- Closes the open back of a laser head's focus housing and hangs the head on its carrier plate.
- Housing: 64 mm wide and 184 mm high, with a gasket on its rim. M4 threads lie 27.5 mm either side of the middle, at 15, 92 and 169 mm from its lower edge.
- Carrier plate: flat, with M6 threads in a pattern 100 mm wide and 76 mm high; the lower pair is 11 mm above the housing's lower edge. The plate is 120 mm wide.
- The head weighs up to 3.5 kg, with its axis 75 mm in front of the plate, and is accelerated sideways at up to 30 m/s².
- The head must come off from the front as a unit. Fume must stay out.
- 20 a year.

A flat plate can be lid and mount at once, so I cut one outline from 8 mm 6061 by laser, then drill and counterbore it. No folding is needed.

The middle covers the 64 x 184 mm rim. Six M4 screws press it evenly on the gasket. Their heads would hold the plate off the carrier, so they sink 4.5 mm into the back, which leaves 3.5 mm under each head.

Four lugs, 22 mm high, reach out to the carrier's 120 mm width. Their 6.6 mm holes lie outside the housing, where a key gets to them from the front.

Sideways, 3.5 kg x 30 m/s² = 105 N at 75 mm gives 7.9 N m, or about 39 N on each lug. With 18 mm from hole to body that is only 3 MPa, so the sunk heads set the thickness, not the load. The outline's corners are rounded to 5.5 mm.

CAD program (CadQuery, mm):

```python
"""Head bracket. The origin is on the head's axis, 100 mm below the housing's lower edge; y points back to the carrier plate, whose face is at y = 75.5."""

import cadquery as cq

HEAD_PLATE_WIDTH = 120
HEAD_MOUNT = 75.5
HEAD_BODY = 64
HOUSING_Z = (100, 284)
BRACKET_THICK = 8
BRACKET_SCREWS = [(x, z) for x in (-27.5, 27.5) for z in (115, 192, 269)]
HEAD_LUGS = [(x, z) for x in (-50, 50) for z in (111, 187)]
CLEARANCE = {2: 2.4, 2.5: 2.9, 3: 3.4, 4: 4.5, 5: 5.5, 6: 6.6}
COUNTERBORE = {2: 4.2, 3: 6, 4: 7.5, 5: 9.5, 6: 11}

front = cq.Workplane("XZ", origin=(0, HEAD_MOUNT, 0))
lugs = (
    front.pushPoints([(0, z) for z in sorted({z for _, z in HEAD_LUGS})])
    .rect(HEAD_PLATE_WIDTH, 22)
    .extrude(BRACKET_THICK)
)
bracket = (
    front.center(0, sum(HOUSING_Z) / 2)
    .rect(HEAD_BODY, HOUSING_Z[1] - HOUSING_Z[0])
    .extrude(BRACKET_THICK)
    .union(lugs)
    .edges("|Y")
    .fillet(5.5)
)

# The back face, drawn in z and x
bracket = (
    bracket.copyWorkplane(cq.Workplane("ZX", origin=(0, HEAD_MOUNT, 0)))
    .pushPoints([(z, x) for x, z in BRACKET_SCREWS])
    .cboreHole(CLEARANCE[4], COUNTERBORE[4], 4.5)
)
bracket = (
    bracket.copyWorkplane(cq.Workplane("ZX", origin=(0, HEAD_MOUNT, 0)))
    .pushPoints([(z, x) for x, z in HEAD_LUGS])
    .hole(CLEARANCE[6])
)

result = bracket
```
